- Shows the tilt of a ball launcher's barrel on a scale, and spreads the force of the clamping knob.
- Datum: tilt pivot. It lies on the outer face of a plastic ear and turns with the barrel's carrier.
- At the pivot: the carrier's 6 mm trunnion, flush with the ear, with a 2.9 mm screw, head 5.5 mm across.
- 12 mm behind the pivot: the knob's M4 stud, with a shoulder 8 mm across and, for 1.5 mm under it, a relief 3 mm across. The stud passes through an arc slot in the ear, 4.3 mm wide, into the carrier.
- Scale: ticks on the ear between radius 18.4 and 20.8 mm, 8.3° apart, behind the pivot.
- Clamp force about 190 N, often loosened and tightened.
- In sight and under fingers, so no sharp edges or rust.
- Needed: 20,000 a year.

The knob's shoulder is 8 mm wide over a 4.3 mm slot, so it would bear on less than 2 mm of plastic at each side and chew it. A thin metal plate between them spreads the force. Held by both pivot screw and stud, it cannot turn with the knob, and so it can be the pointer too.

I stamp it from 0.8 mm stainless sheet, which needs no coating to wear off under the knob. It is about 12 mm wide round the stud and narrows to 8.6 mm at the pivot. The pivot hole is 3.2 mm and the stud's 4.3 mm, so small errors in the 12 mm spacing do not bind. But the stud's 3 mm relief lies in the plate and has 0.65 mm of play all round. With the 0.15 mm at the pivot, the tip can stand 1.1 mm off, 0.4 of a step between ticks. So the barrel is put at one end of its tilt and the tip set on the last tick there before the pivot screw is tightened.

Behind the stud it runs to a point with a 1 mm radius. The point reaches 18.5 mm from the pivot, just to the inner ends of the ticks, so it leaves them in sight. All other corners are rounded by 3.2 or 5 mm.

That rounds the outline only. Stamping alone would leave the edges of the faces sharp, with a burr on one of them, which would scratch fingers or score the ear. So I have the blanks tumbled until every edge is broken by about 0.1 mm. The model shows these edges square.

The model, in build123d:

```python
"""Pointer. Washer of the tilt knob; its tip shows the setting."""

import math
from build123d import *

BIG_CLEAR = 3.2
KNOB_Y = -12
KNOB_THREAD = 4
POINTER_T, POINTER_HOLES = 0.8, [(BIG_CLEAR, 0), (KNOB_THREAD + 0.3, KNOB_Y)]  # size and place
POINTER_CORNERS = [(4, -3.6, 3.2), (4, 3.6, 3.2), (KNOB_Y - 1.5, 6.6, 5), (KNOB_Y - 6.8, 0, 1), (KNOB_Y - 1.5, -6.6, 5)]


def slope(angle):
    return math.tan(math.radians(angle))


def turns(points, closed):
    """Each corner with its radius, and the directions in and out of it."""
    spots = [Vector(*p[:2]) for p in points]
    for k, p in enumerate(points):
        into, out = (spots[k] - spots[k - 1]).normalized(), (spots[(k + 1) % len(spots)] - spots[k]).normalized()
        if not closed:
            into, out = (out if k == 0 else into), (into if k == len(spots) - 1 else out)
        yield spots[k], p[2] if len(p) > 2 else 0, into, out


def outline(points):
    """A sketch through corners (x, y) or (x, y, radius)."""
    arcs = []
    for spot, radius, into, out in turns(points, True):
        reach = radius * slope(abs(into.get_angle(out)) / 2)
        arcs.append((spot - into * reach, spot + out * reach, into))
    with BuildSketch() as sketch:
        with BuildLine():
            for k, (start, end, into) in enumerate(arcs):
                if (start - arcs[k - 1][1]).length > 1e-5:
                    Line(arcs[k - 1][1], start)
                if (end - start).length > 1e-5:
                    TangentArc(start, end, tangent=into)
        make_face()
    return sketch.sketch


def discs(d, *centres):
    with BuildSketch() as sketch:
        with Locations(*(centres or [(0, 0)])):
            Circle(d / 2)
    return sketch.sketch


def level(z):
    return Plane.XY.offset(z)


def drawn(plane, sketch, amount, angle=0):
    """The sketch extruded from the plane with draft: it narrows on its way, or widens if the angle is negative."""
    way, solids = plane.z_dir * math.copysign(1, amount), []
    for face in (plane * sketch).faces():
        solid = Solid.extrude(face, way * abs(amount))
        if angle:
            sides = [f for f in solid.faces() if abs(f.normal_at().dot(way)) < 0.5]
            solid = solid.draft(sides, Plane(plane.origin, z_dir=way), angle)
        solids.append(solid)
    return Part(solids)


def pocket(plane, sketch, amount, angle=0):
    add(drawn(plane, sketch, amount, angle), mode=Mode.SUBTRACT)


with BuildPart() as pointer:
    # Drawn with square edges; the stamped blank is tumbled until each is broken by about 0.1
    extrude(outline(POINTER_CORNERS), POINTER_T)
    for d, x in POINTER_HOLES:
        pocket(level(0), discs(d, (x, 0)), POINTER_T)

result = pointer.part
```
